- Supports and locates lift-out sample trays over an instrument's deck.
- Deck: painted steel, 4 mm thick, with reamed 6 mm holes. Nothing may stand out below it.
- Tray: 5 mm aluminium, its underside 8 mm over the deck. The tightest holes are 6.2 mm, and the spigot may not rise above the tray.
- The nearest cassette foot passes 11 mm from the pin's axis.
- Load: up to 60 N downward, and knocks of 100 N sideways when a tray is put in by hand.
- Spilled samples are wiped up with water or alcohol.
- 18 in each instrument, 2,700 a year. It must never work loose or need a tool.

At 2,700 a year this should be a plain turned piece with nothing else to fit. I choose free-cutting 303 stainless, which needs no coating that trays could wear off.

The lower end is 6.04 mm across, 0.04 more than the hole, and is pressed in over a small chamfer. It is 4 mm long, so it ends flush under the deck. A 10 mm collar stops it there and, 8 mm higher, forms the tray's seat.

The spigot above is 6 mm across and 5 long, level with the tray's top. Its 1 mm chamfer leads the tray on.

For a knock of 100 N at the very top, the pressed end sees at most 100 x 13 = 1.3 N m. On 6 mm that is about 60 MPa, well within the steel.

The model, in CadQuery:

```python
"""Tray pin."""

import cadquery as cq

DECK_Z = 1000
DECK_T = 4
PRESS = 0.04
TRAY_T = 5
TRAY_Z = 1008
TRAY_PIN = 6

rise = TRAY_Z - DECK_Z
pin = (
    cq.Workplane("XY")
    .circle(10 / 2)
    .extrude(rise)
    .faces("<Z")
    .workplane()
    .circle((TRAY_PIN + PRESS) / 2)
    .extrude(DECK_T)
    .faces("<Z")
    .edges()
    .chamfer(0.4)
    .faces(">Z")
    .workplane()
    .circle(TRAY_PIN / 2)
    .extrude(TRAY_T)
    .faces(">Z")
    .edges()
    .chamfer(1)
)

result = pin
```
